We need the left side cover for the base of a wheeled reception robot, 60 a year. Coordinates: x to the robot's left, y to the rear, z up from the floor.

- Below: a bumper, top at z = 70, half-width 259 at y = -115.
- Above: an oval band from z = 408, half-width 111.
- Inside: a tyre reaching x = 193 and z = 160.
- Front panel: seam through (x, z) = (15, 380), (30, 240), (56, 152), (107, 64), and straight up from the first of these.
- Rear panel: seam from (57, 415) to (93, 64).

Both panels run on under this cover, 20 mm in front and 14 behind, with their faces 3.6 mm below its outer surface. M3 inserts wait behind the cover at y = -100 and 160, z = 86, and at y = 0, z = 398.

The cover carries only itself, indoors. It must come off sideways while the robot stands.

This is a large, curved cover that carries nothing, and 60 a year don't pay for an injection mould. I vacuum-form it in ABS with a 3 mm wall. That leaves 0.6 mm over the sunk panels, so it slides on and off sideways.

The shape flares out over the tyre and draws in to the band at the top. Its front leans back but runs almost straight across the robot, along a sideways pull off the tool, so the part leans on its tool to give that face draft. It comes off a raised tool, which makes the inner face the accurate one, where it laps the panels.

After forming, both seams are routed. Top and bottom edges stop 0.4 mm short of band and bumper. Three countersunk M3 holes, 6.8 mm across at the surface, meet the inserts, so the screws sit below the painted face and a technician reaches them from outside.

The part in CadQuery (millimetres):

```python
"""Left skirt."""

import math
import cadquery as cq

FORMED_WALL = 3
SEAM = 0.4
FAR = 700
SKIRT = (
    (50, 0, 258, -193, 291, -116, 6.5, 2.8, 0.42),
    (70, 0, 257, -193, 290, -115, 6.5, 2.8, 0.42),
    (130, 0, 243, -187, 283, -108, 5.6, 3.2, 0.53),
    (200, 0, 202, -164, 250, -86, 4.2, 3.3, 0.56),
    (260, 0, 152, -133, 186, -50, 3, 2.7, 0.36),
    (320, 0, 125, -113, 132, -16, 2.4, 2.3, 0.12),
    (370, 0, 117, -105, 110, -3, 2.2, 2.2, 0.02),
    (408, 0, 113, -102, 102, 0, 2.2, 2.2, 0),
    (422, 0, 111, -100, 100, 0, 2.2, 2.2, 0),
)
HEM_Z = 70
KNEE_Z = 422
KNEE_H = 28
SKIRT_TOP = KNEE_Z - KNEE_H / 2 - SEAM
SKIRT_EDGE = ((15, 415), (15, 380), (30, 240), (56, 152), (107, 64))
SKIRT_REAR_EDGE = ((57, 415), (93, 64))
HEM_SCREW_Z, FLANK_SCREW_Y, SKIRT_TIE_Z = 86, (-100, 160), 398
CLEAR = {3: 3.4, 4: 4.5, 5: 5.5, 6: 6.6, 8: 9}
SUNK_D = 6.8
UP = (0, 0, 1)
LEFT = (1, 0, 0)


def running_total(steps):
    totals = [0]
    for step in steps:
        totals.append(totals[-1] + step)
    return totals


def step_at(run, spot):
    """The index of the step of a running total in which a spot lies."""
    return sum(r <= spot for r in run) - 1


def row_at(rows, share):
    """The row at a share of the way up the outline, on a curve through the rows that never overshoots them."""
    steps = [math.hypot(b[0] - a[0], max(abs(v - u) for u, v in zip(a[2:4], b[2:4]))) for a, b in zip(rows, rows[1:])]
    rates = [[(v - u) / h for u, v in zip(a, b)] for a, b, h in zip(rows, rows[1:], steps)]
    slopes = [rates[0], *([2 * p * q / (p + q) if p * q > 0 else 0 for p, q in zip(a, b)] for a, b in zip(rates, rates[1:])), rates[-1]]
    run = running_total(steps)
    k = min(max(step_at(run, share * run[-1]), 0), len(steps) - 1)
    h, t = steps[k], (share * run[-1] - run[k]) / steps[k]
    return [(1 + 2 * t) * (1 - t) ** 2 * a + t * (1 - t) ** 2 * h * p + t * t * (3 - 2 * t) * b + t * t * (t - 1) * h * q for a, b, p, q in zip(rows[k], rows[k + 1], slopes[k], slopes[k + 1])]


def ring(row, count=16):
    """Evenly spaced points round a row, count to a side."""
    z, x, half, front, back, mid, n_front, n_back, taper = row
    fine = []
    for k in range(401):
        turn = -math.pi / 2 * math.cos(k * math.pi / 400)
        v, rear = math.sin(turn), turn > 0
        width = abs(math.cos(turn)) ** (2 / (n_back if rear else n_front)) * (1 - rear * taper * (math.hypot(v, 0.2) - 0.2))
        fine.append(complex(half * width, mid + v * (back - mid if rear else mid - front)))
    run = running_total(abs(b - a) for a, b in zip(fine, fine[1:]))
    side = []
    for k in range(count):
        s = run[-1] * (k + 0.5) / count
        i = step_at(run, s)
        side.append(fine[i] + (fine[i + 1] - fine[i]) * (s - run[i]) / (run[i + 1] - run[i]))
    return [cq.Vector(x - p.real, p.imag, z) for p in side[::-1]] + [cq.Vector(x + p.real, p.imag, z) for p in side]


def hoop(points):
    return cq.Wire.assembleEdges([cq.Edge.makeSpline(points, periodic=True, parameters=list(range(len(points) + 1)))])


def skin(rows, depth=0, count=22, levels=26):
    """The solid that lies depth under the outside of a body."""
    hoops = []
    for k in range(levels + 1):
        below, here, above = (ring(row_at(rows, (k + step) / levels), count) for step in (-0.3, 0, 0.3))
        normals = [(here[(i + 1) % len(here)] - here[i - 1]).cross(above[i] - below[i]).normalized() for i in range(len(here))]
        if k in (0, levels):
            normals = [cq.Vector(n.x, n.y, 0) * (1 / (1 - n.z**2)) for n in normals]
        hoops.append(hoop([p - n * depth for p, n in zip(here, normals)]))
    return cq.Solid.makeLoft(hoops)


def on_skin(body, start, way):
    """The plane that touches a body where a line from inside leaves it."""
    start = cq.Vector(*start)
    line = cq.Edge.makeLine(start, start + cq.Vector(*way) * FAR)
    at = line.intersect(body).Edges()[0].endPoint()
    normal = cq.Workplane(obj=body).faces("%BSPLINE").val().normalAt(at)
    return cq.Plane(at, cq.Vector(*UP).cross(normal), normal)


def make_left_skirt():
    outside = skin(SKIRT)

    front_opening = cq.Workplane("XZ").moveTo(0, SKIRT_EDGE[0][1]).lineTo(*SKIRT_EDGE[0]).lineTo(*SKIRT_EDGE[1])
    for point in SKIRT_EDGE[2:]:
        front_opening = front_opening.tangentArcPoint(point, relative=False)
    front_opening = front_opening.lineTo(0, SKIRT_EDGE[-1][1]).close().extrude(FAR)

    rear_opening = (
        cq.Workplane("XZ")
        .polyline([*SKIRT_REAR_EDGE, *((-x, z) for x, z in SKIRT_REAR_EDGE[::-1])])
        .close()
        .extrude(-FAR)
    )

    side = (
        cq.Workplane("XY", origin=(0, 0, HEM_Z + SEAM))
        .box(FAR, FAR, SKIRT_TOP - HEM_Z - SEAM, centered=(False, True, False))
        .cut(front_opening)
        .cut(rear_opening)
        .intersect(cq.Workplane(obj=outside))
        .cut(cq.Workplane(obj=skin(SKIRT, FORMED_WALL)))
    )

    for start in ((0, 0, SKIRT_TIE_Z), *((0, y, HEM_SCREW_Z) for y in FLANK_SCREW_Y)):
        side = (
            side.copyWorkplane(cq.Workplane(on_skin(outside, start, LEFT)))
            .pushPoints([(0, 0)])
            .cskHole(CLEAR[3], SUNK_D, 90, depth=2 * FORMED_WALL)
        )
    return side


result = make_left_skirt()
```
